- Holds four silicone rings on a plastic bed, in a vibration isolator between a drone's hub and its load.
- The rings stand side by side, their common axis along y: bore 9, section 5, centres at y = ±2.52 and ±7.56. The keeper runs through their bores.
- Datum: the bed's ring face, z away from it. The bed has two round bosses at y = ±14.5, about 7.6 across and 4 high, with M2.5 screws up through them. The keeper lands on the bosses.
- A second keeper faces it across the rings. The gap between the two closes by up to 4.8 mm in flight, and they must not touch. The bosses' tops are 11 mm apart at rest.
- Load: 36 N either way, spread over the rings.
- Six an aircraft, 1,200 a year.

The bosses leave 4 mm for a ring section of 5, so a flat bar across them pinches each ring by 1 mm and stops it from wandering.

Two bars share the 11 mm. At 2.5 mm each they leave 6 mm, of which flight uses 4.8. That thickness is also all the thread there is, about five turns of M2.5, so the bar is 7075-T6 and not a softer alloy.

Between the bosses it is only 3 mm wide. The bores are round, and a 6 mm bar would ride on its edges 1.1 mm above the ring's inner wall. A pull of 36 N over the rings bends it with about 170 N mm, or 55 MPa in a 3 × 2.5 section.

The ends widen to 5.4 mm round the threads, with 3.2 mm radii that a common cutter leaves. The keeper is milled from plate and tapped.

The part in OpenSCAD (millimetres):

```openscad
// Cartridge keeper. z = 0 is its underside, which lands on the bosses, 4 mm above the bed's ring face.

$fn = 96;

CARTRIDGE_SCREW = 14.5;
KEEPER_T = 2.5;
eps = 0.01;

screw = CARTRIDGE_SCREW;
hole = 2.5;

module holes(points, d, depth) {
    for (p = points)
        translate([p[0], p[1], p[2] - eps])
            cylinder(d = d, h = depth + 2 * eps);
}

module plan() {
    offset(r = -3.2) offset(delta = 3.2) {
        square([3, 2 * CARTRIDGE_SCREW], center = true);
        for (y = [-CARTRIDGE_SCREW, CARTRIDGE_SCREW])
            translate([0, y]) circle(2.7);
    }
}

module bar() {
    difference() {
        linear_extrude(KEEPER_T) plan();
        holes([[0, -screw, 0], [0, screw, 0]], hole, KEEPER_T);
    }
}

bar();
```
